- Joins a fuse tube to the trunnion that it swings on, through a toggle that folds when the fuse blows.
- Datum: the trunnion's pivot; x along the tube toward its top, z toward the tube.
- Tube: axis at z 50, its end at x 2, turned to 23.85 mm diameter over 37 mm. It has a groove for a 3 mm cross pin at x 22, 12.5 mm from the tube's axis on the far side.
- Toggle: a 5 mm pin at x 19, z 26, through a lug 12 mm wide on the trunnion.
- Unfolded, it rests on a flat of the trunnion at z 17, from x 3 to 12. Folded 40°, it meets the lug's nose, 8.5 mm from the pin.
- Two steel horns, 19.2 mm over their outsides, lock it unfolded. They bear inward at 19 mm radius from the pivot, about 114° round from x.
- 500 N at the pin; hot gas at the mouth.
- 30,000 needed yearly.

Sleeve, fork, stop and catch sit close together at odd angles, which suits an investment casting; brass casts well and doesn't rust.

The sleeve is bored to 24 mm, leaving 0.15 mm on the diameter for glue, and is 36 mm long. Its 31 mm outside diameter makes its underside land on the lug's nose at 40°. A boss takes the cross pin, which holds the tube if the bond fails.

The fork is 21 mm wide with a 12.6 mm slot, so the lug has 0.3 mm a side. Its two cheeks of 4.2 mm bear the 500 N at 12 MPa on the pin.

From the mouth a finger 12 mm wide reaches down to the trunnion's flat and stops the toggle when straight. It ends in a curved toe, 22 mm wide and 3.5 mm thick, with its outside at 19 mm from the pivot. Both horns close over it, and while they do, the joint can't fold.

The part in build123d (millimetres):

```python
"""Lower ferrule."""

from math import cos, radians, sin
from build123d import *

TUBE_X = 2
TUBE_Z = 50
FERRULE_BORE = 24
SLEEVE_D = 31
SLEEVE_L = 36
CORED_D = 23
MOUTH_PROUD = 1
PIN_D = 3
PIN_L = 24
PIN_OFFSET = 12.5
PIN_BOSS_D = 9
LOWER_PIN_X = 22
TOGGLE = (19, 26)
LUG_R = 6
LUG_W = 12
FORK_W = 21
SIDE_PLAY = 0.3
TOGGLE_HOLE = 5.1
CATCH_R, CATCH_T, CATCH_W, CATCH_ANGLES, FINGER_T, FINGER_W = 19, 3.5, 22, (100, 114), 5, 12
BRIDGE_Z = 17
UP = (Align.CENTER, Align.CENTER, Align.MIN)


def polar(radius, angle):
    return radius * cos(radians(angle)), radius * sin(radians(angle))


def outline(corners):
    """A face through corners (x, y) or (x, y, radius)."""
    with BuildSketch() as face:
        with BuildLine():
            FilletPolyline([c[:2] for c in corners], radius=[c[2] if len(c) > 2 else 0 for c in corners], close=True)
        make_face()
    return face.sketch


machined = True

mouth = TUBE_X + MOUTH_PROUD
with BuildPart() as ferrule:
    with BuildSketch(Plane.XZ):  # fork
        with Locations(TOGGLE):
            Circle(LUG_R)
            Rectangle(2 * LUG_R, TUBE_Z - TOGGLE[1], align=(Align.CENTER, Align.MIN))
    extrude(amount=FORK_W / 2, both=True)
    with Locations(Plane.XZ * Pos(TOGGLE)):
        Cylinder(TUBE_Z, LUG_W + 2 * SIDE_PLAY, mode=Mode.SUBTRACT)
        if machined:
            Hole(TOGGLE_HOLE / 2)
    with Locations(Plane.YZ.offset(mouth) * Pos(0, TUBE_Z)):
        Cylinder(SLEEVE_D / 2, SLEEVE_L, align=UP)
    root, tip = CATCH_ANGLES
    with BuildSketch(Plane.XZ):  # the finger stops the toggle on the trunnion's bridge
        add(outline([(mouth, TUBE_Z), (mouth, BRIDGE_Z + FINGER_T, 2), polar(CATCH_R, root), polar(CATCH_R - CATCH_T, root), (mouth, BRIDGE_Z), (mouth + FINGER_T, BRIDGE_Z), (mouth + FINGER_T, TUBE_Z)]))
    extrude(amount=FINGER_W / 2, both=True)
    with BuildSketch(Plane.XY.rotated((0, -root, 0))):  # its toe lies under the flipper's horns
        with Locations((CATCH_R - CATCH_T / 2, 0)):
            Rectangle(CATCH_T, CATCH_W)
    revolve(axis=-Axis.Y, revolution_arc=tip - root)
    with Locations(Plane.XZ * Pos(LOWER_PIN_X, TUBE_Z + PIN_OFFSET)):
        Cylinder(PIN_BOSS_D / 2, PIN_L)
        if machined:
            Hole(PIN_D / 2)
    with Locations(Plane.YZ * Pos(0, TUBE_Z)):
        Hole(FERRULE_BORE / 2 if machined else CORED_D / 2)

result = ferrule.part
```
